Main terminal of a 400 V contactor: this part presses a supply or motor cable against a fixed copper pad. Heights are measured forward from the pad's rear face.

- Pad: 5.5 mm wide, 2 mm thick, passing right through the terminal.
- Cable: up to 16 mm², laid behind the pad; room for a core 6 mm high when open.
- A copper prong 5 x 1.5 mm may lie in front of the pad, and needs 2.2 mm.
- An M5 x 12 screw stands square to the pad. Its tip presses on prong or pad, and its head is kept from backing out. Turning it must both tighten and open the terminal.
- Tightening torque 3 N m.
- Chamber: 9.6 mm wide at its narrowest, 8.4 mm along the cable, with a stop 7.5 mm behind the pad's rear face.
- 360,000 a year.

The screw cannot travel, so the part has to: a box threaded on the screw, which rides forward to tighten and back to open. The window is 6 + 2 + 2.2 = 10.2 mm high for cable, pad and prong, and 6.2 mm wide.

A milled nut and frame would cost too much at 360,000 a year. I fold the box from 1.5 mm steel strip, 9.2 mm wide outside and 8 mm long, and lap the ends over each other in front. The M5 thread runs through both laps, 3 mm of steel or nearly four turns. One lap would give fewer than two.

At 3 N m the screw pushes with about 3 / (0.2 × 0.005) = 3,000 N. The floor is the weakest place: with the load spread over its 6.2 mm span it bends at roughly 500 MPa, more than soft DC01 stands. So the box is carbonitrided, which hardens the skin where bending peaks, then zinc plated. It still needs a torque test.

CAD program (CadQuery, mm):

```python
"""Clamp. Box terminal: a cable of up to 16 mm2 behind the pad, and a copper prong before it.
z runs forward from the inner face of the box's floor, which stands 6 mm behind the pad's rear face
when the terminal is open. The cable lies along x."""

import cadquery as cq

CONTACT_T = 2
CLAMP_W = 9.2
CLAMP_L = 8
CLAMP_T = 1.5
CLAMP_R = 0.8
CABLE_ROOM = 6
PRONG_ROOM = 2.2
CLAMP_H = CABLE_ROOM + CONTACT_T + PRONG_ROOM
SIDE_VIEW = "YZ"

screw = 5
w = CLAMP_W
length = CLAMP_L
window = CLAMP_H
t = CLAMP_T
r = CLAMP_R

x, under, over = w / 2, window + t, window + 2 * t + r / 2
bend = r + t

box = (
    cq.Workplane(SIDE_VIEW)
    # outer face of the strip
    .moveTo(t + r / 5 - x, under)
    .lineTo(x - bend, under)
    .tangentArcPoint((bend, -bend))
    .lineTo(x, r)
    .tangentArcPoint((-bend, -bend))
    .lineTo(bend - x, -t)
    .tangentArcPoint((-bend, bend))
    .lineTo(-x, over - bend)
    .tangentArcPoint((bend, bend))
    .lineTo(x, over)
    # inner face, back to the start
    .lineTo(x, over - t)
    .lineTo(bend - x, over - t)
    .tangentArcPoint((-r, -r))
    .lineTo(t - x, r)
    .tangentArcPoint((r, -r))
    .lineTo(x - bend, 0)
    .tangentArcPoint((r, r))
    .lineTo(x - t, window - r)
    .tangentArcPoint((-r, r))
    .lineTo(t + r / 5 - x, window)
    .close()
    .extrude(length / 2, both=True)
)

screw_hole = (
    cq.Workplane("XY", origin=(0, 0, window / 2))
    .circle(screw / 2)
    .extrude(over - window / 2)
)

result = box.cut(screw_hole)
```
